Six a year: one of the two side plates of a robot's shin, on the side where the knee turns freely. The other plate stands 50 mm away and is driven.

From the knee axis, with the shin pointing down, it meets the following on its inner face:

- a free disc, 20 mm across and 3 mm thick, with four M2 through threads on a 14 mm circle and a retaining screw sunk in a 6.2 mm recess at its centre;
- two spacers with M2 threads, 13 mm either side of the centre line and 31 mm down;
- the foot's housing, which ends 124 mm down, with a tongue 5.5 mm wide, 3.6 mm long and, at its root, 11.5 mm high and centred 111 mm down. Its underside slopes up, which leaves 7.5 mm of height at the tip.

The foot's sole, up to 202 mm down, can be pushed sideways, square to the plates, with 5.6 N. Screw heads should not stand out.

Pushed sideways, the foot loads the shin with 5.6 N × 202 mm = 1.1 N m. Two 4 mm plates lie 54 mm between centres, so each takes about 21 N along its length. PLA carries that easily. The plate prints flat on its inner face, with the layers running along the shin.

Each M2 head sinks 2 mm and leaves 2 mm of plate under it, so a 5 mm screw just fills the 3 mm disc. A 7 mm centre hole leaves the disc's retaining screw within reach.

The tongue's root fits a 6 x 12 mm slot with 0.25 mm all round for glue; under the slope the gap widens to 4.25 mm at the tip. Since it is 3.6 mm long, it stays below the outer face.

The outline is 38 mm wide at the knee and tapers to 17 mm at the bottom, where only the housing is held. It runs on 45 mm above the axis. Windows there and below the knee lighten it.

CAD program (CadQuery, mm):

```python
"""Idler cheek, lying on its inner face. The origin is on the knee axis, Y runs up the shin and Z outward."""

import cadquery as cq

DISC_HOLES = [(7, 0), (0, 7), (-7, 0), (0, -7)]
CENTRE_HOLE = 7
M2_CLEAR = 2.4
M2_HEAD = 4.2
GRIP = 2  # what is left under a sunk M2 head
CHEEK_T = 4
SHIN_BOTTOM = -124
CHEEK_OUTLINE = [(8.5, SHIN_BOTTOM), (18.5, -36), (19, 0), (19, 27), (10, 45)]
CHEEK_WINDOW = [(4, 14), (13.5, 14), (10.5, 33), (4, 33)]
CHEEK_SLIT = [(12.5, -38.5), (3, -53), (3, -94), (6, -94)]
CHEEK_TRIANGLE = [(-9, -31), (0, -46), (9, -31)]
TENON_W = 6
TENON_H = 12
TENON_Z = -111
SPACERS = [(-13, -31), (13, -31)]


def mirrored(half):
    return [*half, *((-x, y) for x, y in reversed(half))]


plate = (
    cq.Workplane("XY")
    .polyline(mirrored(CHEEK_OUTLINE))
    .close()
    .extrude(CHEEK_T)
    .edges("|Z")
    .edges("<Y or >Y")
    .fillet(4)
    .edges("|Z")
    .filter(lambda e: abs(e.Center().y - CHEEK_OUTLINE[-2][1]) < 1e-3)
    .fillet(18)
)

windows = (
    cq.Workplane("XY")
    .polyline(CHEEK_WINDOW)
    .close()
    .polyline(CHEEK_SLIT)
    .close()
    .extrude(CHEEK_T)
    .mirror("YZ", union=True)
    .polyline(CHEEK_TRIANGLE)
    .close()
    .extrude(CHEEK_T)
    .edges("|Z")
    .fillet(0.6)
)

result = (
    plate.cut(windows)
    .faces(">Z")
    .workplane(origin=(0, 0, 0))
    .moveTo(0, TENON_Z)
    .rect(TENON_W, TENON_H)
    .cutThruAll()
    .moveTo(0, 0)
    .hole(CENTRE_HOLE)
    .pushPoints(DISC_HOLES + SPACERS)
    .cboreHole(M2_CLEAR, M2_HEAD, CHEEK_T - GRIP)
)
```
